- The bearing that a tail blade holder turns on, and the stop that keeps it from flying off.
- The holder is a nylon plate 2.6 mm thick with a reamed 3.0 mm bore. It needs about 0.1 mm of end play with everything tight.
- Inboard is the flat end of an aluminium hub, with an M2 thread in it.
- An M2 screw with a 3.8 mm head passes through and is done up hard.
- Outward pull on the holder: 21 N at 8,000 rpm, while it swings through about 31 degrees as the pilot steers.
- Greased at assembly.
- Two per helicopter, 8,000 a year.

If the screw clamped the holder itself, the blade could not turn. So the bush takes the clamping, and the holder runs free on it.

Its length does that job: 2.6 mm for the holder, 0.1 mm of play and 0.4 mm of flange make 3.1 mm. The flange is 4 mm across and holds the blade in. Its ring outside the 3 mm bore has 5.5 mm², so 21 N presses on the nylon with just under 4 MPa, which grease can live with.

The body is 2.95 mm in the 3.0 mm bore, and a 2.1 mm hole clears the screw.

Free-cutting brass suits it: it slides well on nylon and turns cleanly. Each bush is turned down to the flange, drilled and parted off in one chucking.

The part in CadQuery (millimetres):

```python
"""Holder bush. The origin is under the screw's head; the greased flange takes the blade's pull."""

import cadquery as cq

SLIP = 0.05
GLUE = 0.1
FLOAT = 0.1
SHAFT_D = 2
HOLDER_T = 2.6
BUSH_D, FLANGE_D, FLANGE_T = 3, 4, 0.4  # the blade holder turns on this brass bush, which the screw clamps
HOLDER_BUSH_L = HOLDER_T + FLOAT + FLANGE_T

flange = cq.Workplane("XY").circle(FLANGE_D / 2).extrude(FLANGE_T)
sleeve = cq.Workplane("XY").circle((BUSH_D - SLIP) / 2).extrude(HOLDER_BUSH_L)
bush = flange.union(sleeve).faces(">Z").workplane().hole(SHAFT_D + GLUE)

result = bush
```
